The stalk cutter of a harvesting tool has a swinging blade between two fixed plates, an anvil above and a keeper below. Something must hold those plates apart without touching the blade.

Datum: the blade's pivot; z forward along the tool, y across it.
- Blade: 1.4 mm thick. It must turn freely but hardly tilt.
- Its hub reaches up to 14.5 mm from the pivot. From pointing forward it swings 55° toward -y.
- Screw holes in both plates, for 2.2 mm screws: y ±17.25 at z -11, and y 17.25 at z 11.
- Tool body: 40 mm wide. Behind z -15 only a pocket 28.9 mm wide is free, back to z -35.
- The plates are clamped hard on it.
- Constant plant sap and washing. 10 a year.

Thickness is what matters: 1.5 mm sheet leaves the 1.4 mm blade 0.1 mm of play, with nothing to grind. Stock sheet may be some 0.08 mm off, though, which could leave only 0.02 mm. So the sheet is measured before it is cut, and used only if it is 1.45 to 1.55 mm thick: that leaves 0.05 to 0.15 mm. 304 stands sap and washing, and it needs no hardness because the blade never runs on it.

The outline is a hook round the hub. Its inner edge keeps 14.6 mm from the pivot, just outside the hub's reach. On the +y side the hook runs forward to z 14, past the third screw. On the -y side it stops at z -6, so the blade can swing out.

Behind the pivot a bar joins the two arms. It drops into the body's pocket, 28.5 mm wide and back to z -19, which gives it 4.4 mm of width at the middle.

The three holes are 2.6 mm, and the side arm is 5.4 mm wide, so more than 1.3 mm of metal stays on each side of them. Tumbling takes off the laser's burr, which would otherwise add to the play; then it is passivated.

CAD program (CadQuery, mm):

```python
"""Blade spacer.

x is the brief's y, across the tool; y is its z, forward, but counted from the tool's mounting face: the blade's pivot is at (0, 138). z = 0 lies on the keeper.
"""

import math
import cadquery as cq

TOOL_HALF = 20
SERVO = (34, 28.5, 46.5)
BLADE_AXIS = 138
BLADE_HUB = 14
ANVIL_T = 1.5
SHEAR_Z = (119, 123.5, 159)
KEEPER_SCREWS = [(-17.25, 127), (17.25, 127), (17.25, 149)]


def shear_heel(start):
    """The rear of the shear's plates, which lies in the servo's pocket."""
    half, step_z = SERVO[1] / 2, SHEAR_Z[1]
    return [(-TOOL_HALF, step_z), (-half, step_z), (-half, start), (half, start), (half, step_z), (TOOL_HALF, step_z)]


room, z = BLADE_HUB + 0.6, BLADE_AXIS
cut = round(room * math.tan(math.radians(22.5)), 1)
inside = [(TOOL_HALF, z + 14), (room, z + 14), (room, z - cut), (cut, z - room), (-cut, z - room), (-room, z - cut), (-TOOL_HALF, z - cut)]

result = (
    cq.Workplane("XY")
    .polyline(shear_heel(SHEAR_Z[0]) + inside)
    .close()
    .extrude(ANVIL_T)
    .edges("|Z")
    .edges("<Y")
    .fillet(2)
    .faces(">Z")
    .workplane(origin=(0, 0, 0))
    .pushPoints(KEEPER_SCREWS)
    .hole(2.6)
)
```
